- Closes the rear of a servo motor's encoder housing against dust and splashes (IP64), over a paper gasket.
- Datum: the joint face and the shaft axis.
- Encoder housing: flats 48.5 from the axis, slanted faces at 54.0, their normals 16° off the flats' normals, corner faces at 59.9, edges rounded 4. Its register is 90 across and 3 deep.
- Four slotted M3.5 screws on a 79 square, heads 6 across and 2.4 high. Heads must not stand out at the back.
- Nothing inside the motor passes the joint face.
- Room behind the joint: 12 mm.
- It bears only the screws' clamping, and it is removed for service.
- Quantity: 5,000 a year.

Nothing here needs a close fit, so I want a piece that leaves the die finished. In A380 the die is parted at the joint face, and the gasket takes up what the casting leaves uneven.

The plate is 7 deep outside but hollow, with a back wall of 2.5. Its rim drops into the 90 register with 0.4 to 0.6 of play over its diameter, enough to centre the cover by hand.

At each corner a notch goes down to a 2 mm lip, where the screw bears. The head ends 2.6 below the back face. The notch is 13.5 across at its floor and widens to 19, so it releases from the die, and the 3.9 screw holes are tapered for the same reason. The back edge is bevelled. A raised field, 53 by 19, is left for lettering.

The part in CadQuery (millimetres):

```python
"""Cover."""

from math import cos, radians, sin, sqrt, tan
import cadquery as cq

COVER_L = 7
ROOT_R = 0.8
LEAD_IN = 0.5
M3_5_CLEAR = 3.9
FACET_ANGLE, FACET_R = 16, 4
CASE_BACK = (48.5, 54, 59.9)
SEAM_D = 90
SEAM_L = 3
SEAM_BORE = 84
COVER_SCREW_SQUARE = 79
COVER_LIP, COVER_BEVEL, COVER_WALL = 2, 4.2, 2.5
NOTCH_FLOOR_D, NOTCH_MOUTH_D = 13.5, 19
FIELD_W, FIELD_H, FIELD_AT, FIELD_T = 53, 19, 31, 0.5  # raised lettering field


def polar(radius, angle):
    return radius * cos(radians(angle)), radius * sin(radians(angle))


def on_square(side, x=0, y=0):
    return [(x + i * side / 2, y + j * side / 2) for i, j in ((1, 1), (-1, 1), (-1, -1), (1, -1))]


def drafted(depth, angle):
    """What a diameter gains or loses by draft over this depth."""
    return 2 * abs(depth) * tan(radians(angle))


def revolved(*points):
    """A section revolved about z, from (diameter, z) or (diameter, z, corner radius)."""
    corners = [(p[0] / 2, p[1]) for p in points]
    section = cq.Sketch().polygon(corners + corners[:1])
    for d, z, radius in (p for p in points if len(p) == 3):
        section = section.vertices(cq.selectors.NearestToPointSelector((d / 2, z, 0))).fillet(radius).reset()
    return cq.Workplane("XZ").placeSketch(section).revolve(360, (0, 0, 0), (0, 1, 0))


def faceted_points(distances, inset=0):
    """The sixteen corners of the rear castings' outline."""
    flat, facet, corner = (d - inset for d in distances)
    c, s = polar(1, FACET_ANGLE)
    crease = (facet - flat * c) / s
    x = (facet - corner * sqrt(2) * s) / (c - s)
    y = corner * sqrt(2) - x
    quarter = [(flat, crease), (x, y), (y, x), (crease, flat)]
    return [p for turn in (lambda a, b: (a, b), lambda a, b: (-b, a), lambda a, b: (-a, -b), lambda a, b: (b, -a)) for p in (turn(*q) for q in quarter)]


def faceted(distances, z, inset=0):
    points = faceted_points(distances, inset)
    section = cq.Sketch().polygon(points + points[:1]).vertices().fillet(FACET_R).reset()
    return section.moved(cq.Location((0, 0, z)))


def back_face(z):
    """Looks rearward; its y is the piece's -y."""
    return cq.Plane(origin=(0, 0, z), xDir=(1, 0, 0), normal=(0, 0, -1))


spigot, screws = SEAM_D - 0.4, on_square(COVER_SCREW_SQUARE)
notch = revolved((0, -COVER_LIP), (NOTCH_FLOOR_D, -COVER_LIP, ROOT_R), (NOTCH_MOUTH_D, -COVER_L), (0, -COVER_L))
notches = cq.Workplane("XY").pushPoints(screws).eachpoint(lambda loc: notch.val().moved(loc))

field = (
    cq.Workplane(back_face(-COVER_L))
    .center(0, -FIELD_AT)
    .placeSketch(cq.Sketch().rect(FIELD_W, FIELD_H).vertices().fillet(0.5).reset())
    .extrude(FIELD_T, taper=10)
)
seam = revolved((0, -1), (spigot + 2, -1), (spigot + 2, 0), (spigot, 0, 0.5), (spigot - 0.2, SEAM_L - LEAD_IN), (spigot - 0.2 - 2 * LEAD_IN, SEAM_L), (0, SEAM_L))
hollow = revolved((0, SEAM_L), (SEAM_BORE, SEAM_L), (SEAM_BORE - drafted(COVER_L, 4), -COVER_L + COVER_WALL, 2), (0, -COVER_L + COVER_WALL))
screw_holes = (
    cq.Workplane("XY", origin=(0, 0, -COVER_LIP))
    .pushPoints(screws)
    .circle(M3_5_CLEAR / 2)
    .extrude(COVER_LIP, taper=-2)
)

cover = (
    cq.Workplane("XY")
    .placeSketch(faceted(CASE_BACK, 0), faceted(CASE_BACK, -COVER_LIP, 0.1), faceted(CASE_BACK, -COVER_L, COVER_BEVEL))
    .loft(ruled=True)
    .cut(notches)
    .union(field)
    .union(seam)
    .cut(hollow)
    .cut(screw_holes)
)

result = cover
```
